A free-standing treadmill base has one of these members along each side, 420 mm from its middle, to carry the platforms on which therapists stand and wheelchairs roll. With x measured forward from the tower's front and z from the floor, it is welded onto five cross members, 50.8 mm wide, with their tops at z = 77.8 and their middles at x = −490, −30, 560, 1,140 and 1,682; the platform sheet lies on it at z = 198.45 and is held from above by M6 screws at x = −336, −130, 314, 876, 1,438 and 1,660. A bearer across the front is welded to its inner side at x = 1,645. Only the first, third and fifth cross members stand on feet; the second and fourth hang from this member and its twin. The tower's front presses on the second with up to 8 kN a side, which includes a person's 1,350 N on the tip of a handrail at x = 1,390, and the deck presses on the fourth with up to 2.5 kN a side. It has to stay between 375 and 510 mm from the middle and between x = −515.4 and 1,707.4, where sheet skirts close the frame's ends, and takes a further 1,350 N anywhere, indoors, with 60 needed a year.

The height is given: 198.45 − 77.8 leaves 120.65 mm, which one hollow section fills without packing. I take 38.1 × 120.65 × 2.6 in S235, sawn square at both ends.

Strength suffices. The member spans from foot to foot, and the tower's front loads it most: 8,000 + 1,350 N at the second cross member give 9,350 × 460 × 590 / 1,050 = 2,417 N m. With a section modulus of about 22,500 mm³ that is 107 MPa, against a yield of 235 MPa. Under the deck, 2,500 + 1,350 N at the fourth give 3,850 × 580 × 542 / 1,122 = 1,079 N m, less than half of that.

The length, 2,223 mm, ends flush with the outer edges of the first and last cross members, so each gets its full weld.

An M6 thread would find only 2.6 turns in the wall. The top face therefore has six 9 mm holes for rivet nuts, at the platform's screw positions. They are the only machining.

The part in CadQuery (millimetres):

```python
"""Sill. It is drawn along z, which is the brief's x with the same zero; y points up from the tube's mid-height."""

import cadquery as cq

RIVET_NUT = {5: (7, 11), 6: (9, 13), 8: (11, 15)}  # hole, length as set
CROSS_TUBE = (50.8, 50.8, 2.5)
SILL_TUBE = (38.1, 120.65, 2.6)
CROSS_XS = (-490, -30, 560, 1140, 1682)
FRAME_X = (CROSS_XS[0] - CROSS_TUBE[0] / 2, CROSS_XS[-1] + CROSS_TUBE[0] / 2)
PLATFORM_SCREWS = (-336, -130, 314, 876, 1438, 1660)


def box_tube(section, z0, z1):
    """Hollow section (width, height, wall) along z."""
    w, h, wall = section
    return (
        cq.Workplane("XY", origin=(0, 0, z0))
        .rect(w, h)
        .extrude(z1 - z0)
        .edges("|Z")
        .fillet(wall)
        .faces(">Z")
        .workplane()
        .rect(w - 2 * wall, h - 2 * wall)
        .cutThruAll()
    )


tube = (
    box_tube(SILL_TUBE, *FRAME_X)
    .copyWorkplane(cq.Workplane("XZ", origin=(0, SILL_TUBE[1] / 2, 0)))
    .pushPoints([(0, x) for x in PLATFORM_SCREWS])
    .circle(RIVET_NUT[6][0] / 2)
    .cutBlind(SILL_TUBE[2])
)

result = tube
```
